Looking up under our stool's seat, you would see staples, a cut cloth edge and a steel plate. This part hides them and also holds the top of a rubber skirt. Datum: the underside of the 12 mm plywood seat board, with depths downwards.

- Cloth, 1.5 mm thick, covers the board from 145 mm radius outwards, stapled at 159 mm. The cushion's lip begins at 167 mm.
- Steel plate: 184 mm square with corners rounded to 36 mm radius, 3 mm thick, against the board. Its four screws, on a 146 mm square, have heads 10.5 mm across that reach 6.3 mm deep. They are tightened from below with this part in place.
- Skirt: 166 mm across, with a 1 mm flange against the steel plate, to be clamped lightly all round. The flange ends in a bead at 91 to 94 mm radius, 5.3 mm deep.
- A hand works a hoop 50 mm below, and the seat tips towards it, so stay shallow.

50,000 a year.

A thin, shallow dish with a hole in the middle covers it all. It is injection-moulded in polypropylene with a 2.2 mm wall.

It is 330 mm across, enough to hide the staples and stay 2 mm inside the cushion's lip. The outer band lies flat on the cloth, and the dish then deepens to only 7.5 mm, which keeps room for the hand.

The central opening is 176 mm, clear of the skirt. Its upright rim ends 0.75 mm below the steel plate, 0.25 mm less than the flange's thickness. The thin dish springs down by nearly all of that before the rubber gives, so the rim presses the flange only lightly, and the bead lies behind it.

Four 13 mm holes let a key reach the plate's screws. Their heads sit inside these holes, 1.2 mm above the cover's face.

Four wood screws at 132 mm radius hold the cover to the board. They sit in wells with a 2.5 mm floor that rests on the wood, so tightening them doesn't bend the dish.

The part in CadQuery (millimetres):

```python
"""Underside cover."""

from math import cos, radians, sin, sqrt, tan
import cadquery as cq

DRAFT = 1.5
SHEET = 3.04  # 11 gauge
CLOTH = 1.5
WRAP_R = 145
PAN_R, PAN_DISH_R, PAN_HOLE_R, PAN_DEPTH, PAN_WALL, KEY_HOLE = 165, 115, 88, 7.5, 2.2, 13
PAN_SCREW_R = 132
WOOD_D = 3.5
WELL_D = 9
WELL_FLOOR = 2.5
BELLOWS_T = 1
LIP_SQUEEZE = 0.25
SEAT_SCREW_PITCH = 146


def ring_of(radius, start=0):
    return [(radius * cos(radians(start + 90 * k)), radius * sin(radians(start + 90 * k))) for k in range(4)]


SEAT_SCREWS = ring_of(SEAT_SCREW_PITCH / sqrt(2), 45)
PAN_SCREWS = ring_of(PAN_SCREW_R, 45)


def lean(height, angle=DRAFT):
    return height * tan(radians(angle))


def section(*corners):
    """A sketch for the XZ plane from corners (r, z) or (r, z, fillet radius)."""
    sketch = cq.Sketch().polygon([c[:2] for c in (*corners, corners[0])])
    for r, z, *radius in corners:
        if radius:
            sketch = sketch.vertices(cq.selectors.NearestToPointSelector((r, z, 0))).fillet(radius[0]).reset()
    return sketch


def turned(*corners):
    return cq.Workplane("XZ").placeSketch(section(*corners)).revolve(360, (0, 0, 0), (0, 1, 0))


def cone_down(bottom_radius, top_radius, height):
    """A cone with its top at z = 0."""
    return cq.Solid.makeCone(bottom_radius, top_radius, height, pnt=cq.Vector(0, 0, -height))


lip, dish, flange = LIP_SQUEEZE - SHEET - BELLOWS_T, PAN_DISH_R, WRAP_R + 3
pan = turned((PAN_HOLE_R, lip), (PAN_HOLE_R + 0.3, -PAN_DEPTH, 3.2), (dish, -PAN_DEPTH, 40), (flange, -CLOTH - PAN_WALL, 40), (PAN_R - 0.1, -CLOTH - PAN_WALL, 1), (PAN_R, -CLOTH),
             (flange, -CLOTH, 40), (dish, PAN_WALL - PAN_DEPTH, 40), (PAN_HOLE_R + PAN_WALL + 0.3, PAN_WALL - PAN_DEPTH, 1), (PAN_HOLE_R + PAN_WALL, lip))

# screw bosses, filleted where they meet the sloping pan
boss = cone_down(WELL_D / 2 + PAN_WALL + 0.3, WELL_D / 2 + PAN_WALL, WELL_FLOOR + 2)
pan = pan.union(cq.Workplane("XY").pushPoints(PAN_SCREWS).eachpoint(boss))
pan = pan.edges("not(%CIRCLE or %LINE)").fillet(1)

well = turned((0, 0), (WOOD_D / 2 + 0.2, 0), (WOOD_D / 2 + 0.2, WOOD_D / 2 - 0.2 - WELL_FLOOR), (WOOD_D, -WELL_FLOOR),
              (WELL_D / 2, -WELL_FLOOR, 0.6), (WELL_D / 2 + lean(PAN_DEPTH), -PAN_DEPTH), (0, -PAN_DEPTH))
pan = pan.cut(cq.Workplane("XY").pushPoints(PAN_SCREWS).eachpoint(well.val()))

key_hole = cone_down(KEY_HOLE / 2 + lean(PAN_DEPTH, 2), KEY_HOLE / 2, PAN_DEPTH)
pan = pan.cut(cq.Workplane("XY").pushPoints(SEAT_SCREWS).eachpoint(key_hole))

result = pan
```
